In a toy's drive, this last gear turns the crankshaft through a slipping clutch, and must slide aside when a child holds a leg. Datum: the flange face it rests on.

It runs on a 5.4 mm acetal sleeve. From the flange stand six dogs, 0.6 mm high, between radii of 5.8 and 8.4 mm. Their crests are 1.4 mm wide and their flanks slope 35 degrees from the face. A ring 10 mm across presses on the gear's other side, 4 mm from the datum, with 16 N. The driving pinion is acetal: 10 teeth, module 0.6, 20 degrees, shift +0.3, on a 13.85 mm centre. It reaches from 2.3 mm behind the datum to 5.7 mm in front. The ratio is 3.6:1, the speed 52 rpm, and the clutch slips at about 0.2 N m. The casing leaves a 12 mm radius. 200,000 a year.

Both neighbours are acetal, so I choose PA6, which wears better against it than acetal on acetal. The ratio gives 36 teeth, 22.5 mm over the tips. They are thinned for backlash.

At 0.2 N m the teeth carry 0.2/0.0108 = 18.5 N across the full 4 mm face, roughly 24 MPa at the root. When the gear lifts 0.6 mm off the dogs it ends 4.6 mm from the datum, still wholly on the pinion.

Six pockets match the dogs with 0.05 mm to spare. The bore is 5.5 mm, loose enough to slide, with a funnel for assembly. On the other face I hollow the gear to a 2.6 mm web between rim and hub, with three ribs across, so that it cools evenly and stays round. The hub is left 10.2 mm wide because the ring pushes there. Three equal pin gates enter, one on each rib, because a single one off the centre would pull the gear out of round. Teeth and pockets lie in the same half of the mould, which keeps them true to each other.

CAD program (build123d, mm):

```python
"""Output gear. It is loose on the clutch bush, and slides along the last pinion when the dogs let go."""

import math
from itertools import accumulate, pairwise
from build123d import *

DRAFT = 1.5
PIN_DRAFT, LEAST_DRAFT = 0.7, 0.55
LEAD_IN = 0.5
PINION_TEETH, WHEEL_TEETH, PINION_SHIFT, WHEEL_SHIFT, BACKLASH = 10, 36, 0.3, -0.25, 0.06
MODULE, FINAL_MODULE = 0.5, 0.6  # the last stage, which bears the most, has coarser teeth
OUTPUT_THICK = 4
OUTPUT_WEB = 2.6
DOGS = 6
DOG_HIGH = 0.6
DOG_SLOPE = 35
DOG_REACH = (5.8, 8.4)
SLEEVE_D = 5.4


def polar(at, length, angle):
    return (at[0] + length * math.cos(math.radians(angle)), at[1] + length * math.sin(math.radians(angle)))


def bearing(a, b):
    return math.degrees(math.atan2(b[1] - a[1], b[0] - a[0]))


def post(at, d, tip, root, draft=PIN_DRAFT):
    """A round boss or core pin along Z, d across at its tip and wider toward its root."""
    grown = abs(root - tip) * math.tan(math.radians(draft))
    plane = Plane((*at, tip), x_dir=(0.6, 0.8, 0), z_dir=(0, 0, root - tip))
    return Solid.make_cone(d / 2, d / 2 + grown, abs(root - tip), plane) if draft else Solid.make_cylinder(d / 2, abs(root - tip), plane)


def peg(at, d, root, tip):
    """A peg, or the pin that forms a hole: d across at its root, with the least draft."""
    return post(at, d, root, tip, -LEAST_DRAFT)


def mouth(at, d, face, way, lead=LEAD_IN):
    """The funnel of a hole that runs that way along Z from a face."""
    return post(at, d - 0.4, face + way * (lead + 0.2), face - way * 0.1, 45)


def outline(corners, z=0, grow=0):
    """A closed wire. A list among the corners is a smooth curve through its points, on to the next corner."""
    runs = [c if isinstance(c, list) else [c] for c in corners]
    points = [Vector(*p, z) for run in runs for p in run]
    hand = math.copysign(1, sum(a.X * b.Y - a.Y * b.X for a, b in pairwise(points + points[:1])))
    outward = [Vector(b.Y - a.Y, a.X - b.X).normalized() * hand for a, b in pairwise(points + points[:1])]
    moved = [p + (outward[k - 1] + outward[k]) * (grow / (1 + outward[k - 1].dot(outward[k]))) for k, p in enumerate(points)]
    along = [0, *accumulate((b - a).length for a, b in pairwise(points + points[:1]))]
    moved.append(moved[0])
    return Wire([Edge.make_spline(moved[a:b + 1], parameters=along[a:b + 1]) if b - a > 1 else Edge.make_line(moved[a], moved[b])
                 for a, b in pairwise([0, *accumulate(map(len, runs))])])


def prism(corners, tip, root, grow=0, draft=DRAFT):
    """An outline drawn along Z with draft: wider toward its root."""
    return Solid.make_loft([outline(corners, tip, grow), outline(corners, root, grow + abs(root - tip) * math.tan(math.radians(draft)))], ruled=True)


def oblong(x0, x1, y0, y1):
    return [(x0, y0), (x1, y0), (x1, y1), (x0, y1)]


def turned(p, angle, about=(0, 0)):
    return polar(about, math.dist(about, p), bearing(about, p) + angle)


def gear_outline(teeth, module=MODULE):
    """Involute teeth at 20 degrees, the first on +X. A pinion's tips are cut back, and a wheel's teeth are thinned for the backlash."""
    shift, short, thin = (PINION_SHIFT, 0.1 * module, 0) if teeth == PINION_TEETH else (WHEEL_SHIFT, 0, BACKLASH)
    pitch = module * teeth / 2
    base, tip, root = pitch * math.cos(math.radians(20)), pitch + module * (1 + shift) - short, pitch - module * (1.25 - shift)
    involute = lambda r: math.tan(math.acos(base / r)) - math.acos(base / r)
    half = lambda r: math.degrees((math.pi / 2 + 2 * shift * math.tan(math.radians(20)) - thin / module) / teeth + involute(pitch) - involute(r))
    start = max(base, root)
    flank = [(r, half(r)) for r in (start, (start + tip) / 2, tip)]
    edges = []
    for k in range(teeth):
        at = lambda r, turn: polar((0, 0), r, 360 * k / teeth + turn)
        foot, next_foot = flank[0][1], 360 / teeth - flank[0][1]
        gap = [at(start, foot), *([at(root, foot), at(root, next_foot)] if root < start else []), at(start, next_foot)]
        edges += [Edge.make_three_point_arc(*(at(r, -a) for r, a in flank)), Edge.make_line(at(tip, -flank[2][1]), at(tip, flank[2][1])),
                  Edge.make_three_point_arc(*(at(r, a) for r, a in flank[::-1])), *(Edge.make_line(a, b) for a, b in pairwise(gap))]
    return Face(Wire(edges))


def dogs(grow):
    """The clutch's teeth. Their sloping flanks push the output gear aside, against 16 to 20 N of spring, at about 0.2 N m."""
    teeth, top, (inner, outer) = [], 0.7 + grow, DOG_REACH
    for k in range(DOGS):
        plane = Plane(Vector(*polar((0, 0), inner - 3 * grow, 360 * k / DOGS)), x_dir=(*polar((0, 0), 1, 360 * k / DOGS + 90), 0), z_dir=(*polar((0, 0), 1, 360 * k / DOGS), 0))
        root = top + (DOG_HIGH + 0.1 + grow) / math.tan(math.radians(DOG_SLOPE))
        flank = [(-root, -0.1), (root, -0.1), (top, DOG_HIGH + grow), (-top, DOG_HIGH + grow)]
        teeth.append(Solid.extrude(plane * Face(outline(flank)), plane.z_dir * (outer - inner + 6 * grow)))
    return teeth


with BuildPart() as gear:
    extrude(gear_outline(WHEEL_TEETH, FINAL_MODULE), OUTPUT_THICK)
    add([peg((0, 0), SLEEVE_D + 0.1, -0.1, 5), mouth((0, 0), SLEEVE_D + 0.1, 0, 1, 0.3), *dogs(0.05)], mode=Mode.SUBTRACT)
    ribs = [prism([turned(p, 120 * k) for p in oblong(0, 10, -1.2, 1.2)], 5.5, 2) for k in range(3)]
    add(post((0, 0), 17.2, OUTPUT_WEB, 5, DRAFT) - post((0, 0), 10.2, 6, 1, DRAFT) - ribs, mode=Mode.SUBTRACT)

result = gear.part
```
